A field robot's corner box has thin end walls and screwed-on side panels. We need the strip that stands in each of its four vertical corners, joins roof to wall and takes the panel's screws.

Heights are from the box's lower edge, y from the steering axis.

- Wall: 2 mm sheet, inside bend radius 2. Its outer face runs from y 139 at height 0 to y 184 at height 91, then straight up.
- Floor top at 17, roof underside at 266.
- The panel lies flat on the strip's side with four M6 screws, at (y, height) 173, 258; 173, 150; 171, 89; and 140, 27.
- Up to 4.5 kN passes between panel and strip in the worst case.
- Keep clear of a plate that ends at y 150 between heights 74 and 86, and of a wall window that starts 14 mm in from the panel.

Quantity: 1600 a year, for both hands.

At 1600 a year a flat laser-cut profile is the simplest answer: the dog-leg is in the outline, so nothing is bent. S235 welds to roof and wall.

The strip is 8 mm thick, which leaves 6 mm to the window and gives M6 eight millimetres of thread. Four screws share 4.5 kN, so each presses on its hole with 1125 / (6 × 8) = 23 MPa. The threads go right through, and the same piece turns over for the other hand.

It is 18 mm wide, with the screws near its middle, so about 6 mm of steel stays on each side of a thread. Its inner edge still passes the plate's end by some 3 mm. The outer edge follows the wall's inner face, with the same 2 mm radius at the knee, so that it lies close for welding. It ends at 17 and 266, tight between floor and roof.

The part in CadQuery (millimetres):

```python
"""Rib. Dog-leg strip that joins roof and wall and takes the side panel's screws.
Drawn lying flat: x is the brief's y, y is the height, and z is the strip's thickness."""

import math
import cadquery as cq

BOX_H = 274
BOX_Y, BOX_KNEE, BOX_FOOT_Y = 184, 91, 139
WALL_T = 2
ROOF_T = 8
RIB_T = 8
RIB_W = 18
PLATE_T = 12
FLOOR_Z = 5
RIB_SCREWS = [(173, 258), (173, 150), (171, 89), (140, 27)]
SCREW_D = 6

ROOF_UNDER = BOX_H - ROOF_T
RIB_FOOT = FLOOR_Z + PLATE_T
LEAN = math.atan2(BOX_Y - BOX_FOOT_Y, BOX_KNEE)  # of the wall below the knee, from upright

edges = []
for inset in (WALL_T, WALL_T + RIB_W):
    start = BOX_FOOT_Y + RIB_FOOT * math.tan(LEAN) - inset / math.cos(LEAN)
    knee = (BOX_Y - inset, BOX_KNEE + inset * math.tan(LEAN / 2))
    edges.append([(start, RIB_FOOT), knee, (BOX_Y - inset, ROOF_UNDER)])

rib = (
    cq.Workplane("XY")
    .polyline(edges[0] + edges[1][::-1])
    .close()
    .extrude(RIB_T)
    # both knee corners
    .edges("|Z and (not <Y) and (not >Y)")
    .fillet(WALL_T)
    # screw holes
    .faces(">Z")
    .workplane(origin=(0, 0, 0))
    .pushPoints(RIB_SCREWS)
    .hole(SCREW_D)
)

result = rib
```
